This piece ties the first bone of the index finger to the back strip of a training glove. The strip is cloth, 28 mm wide and 2 mm thick, and doesn't stretch. It bends the finger when an air bellows on top of it moves.

Datum is the strip's centreline at the first of two bases that are sewn on its upper side. They are 16 mm wide and 12 mm long, and the second stands 24.5 mm further on. The finger's creases lie 10 mm before the middle of the first base and 10 mm past that of the second, and must stay free. Fingers are up to 21.5 mm thick.

When the hand opens, the strip lifts the finger through this piece with up to 6 N. It is worn on the skin, for many short sessions a day, and has to go on over a limp finger. 60,000 a year.

A limp finger can't push its way in, so the sleeve is 1 mm stretch knit, open at both ends. It is die cut as a flat blank, about 45.5 x 40.5 mm, and folded round.

It starts 8 mm before the middle of the first base and ends 8 mm past that of the second: 24.5 + 16 = 40.5 mm. That covers both bases and stops 2 mm short of each crease.

Each 40.5 mm edge has a 6 mm allowance that lies flat under the strip, with its seam 1.5 mm from the edge. The seams are then 25 mm apart. With the knit between them the girth is 68 mm, the girth of a 21.5 mm finger, so for the largest one the knit stretches only as far as the strip stays flat under its bases.

Lifting with 6 N loads two seams of 40.5 mm with 0.07 N/mm, which is very little for a sewn knit. The empty sleeve stands up as a round-topped ridge between its allowances.

CAD program (CadQuery, mm):

```python
"""Index sleeve."""

import math
import cadquery as cq

SIZES = {"long": (24.5, 18.5, ("--", "~-", "~", "~-")), "short": (22.5, 14, ("--", "~", "~", "~-")), "thumb": (22.5, 12, ("-", "~-", "~", "~-"))}
CUTS = {"index": ("long", 28, 28, 14, 68), "long": ("long", 23, 25, 15, 68), "short": ("short", 22, 25, 15, 62), "thumb": ("thumb", 24, 34, 13, 78)}
SLEEVE_T = 1
ALLOWANCE = 6
SEAM_INSET = 1.5
SLEEVE_PAST = 8  # the sleeve passes the middle of its first and last base by so much, and leaves the creases open


def strip_stretches(cut):
    """The stretches that a digit's strip spans; the thumb's begins beyond its ball."""
    return "".join(SIZES[CUTS[cut][0]][2][2 if cut == "thumb" else 1:])


def sleeve_length(cut):
    """It lies under all bases on the finger's first bone."""
    return SIZES[CUTS[cut][0]][0] * strip_stretches(cut)[:2].count("-") + 2 * SLEEVE_PAST


def sleeve_pocket(cut):
    """Half width and depth inside the empty sleeve, whose fullness stands up between its allowances. A finger spreads it out to the seams"""
    *_, width, _, girth = CUTS[cut]
    half, seam = width / 2 - ALLOWANCE, width / 2 - SEAM_INSET
    return half, round((girth - 4 * seam + (4 - math.pi) * (half + SLEEVE_T / 2)) / 2, 1)


def make_sleeve(cut):
    """Allowance, wall, floor, wall, allowance; Y runs along the finger from the middle of the first base, Z from the strip's underside to the palm, so the sleeve is drawn upside down."""
    (half, depth), rim, t = sleeve_pocket(cut), CUTS[cut][2] / 2, SLEEVE_T
    shoulder = depth + t - half  # where the straight wall ends and the wide fold begins
    return (
        cq.Workplane("XZ", origin=(0, -SLEEVE_PAST, 0))
        .moveTo(rim, 0)
        .lineTo(half + 2 * t, 0)
        .tangentArcPoint((half, 2 * t), relative=False)
        .lineTo(half, shoulder)
        .tangentArcPoint((t, depth), relative=False)
        .lineTo(0, depth)
        .lineTo(0, depth + t)
        .lineTo(t, depth + t)
        .tangentArcPoint((half + t, shoulder), relative=False)
        .lineTo(half + t, 2 * t)
        .tangentArcPoint((half + 2 * t, t), relative=False)
        .lineTo(rim, t)
        .close()
        .extrude(-sleeve_length(cut))
        .mirror("YZ", union=True)
    )


result = make_sleeve("index")
```
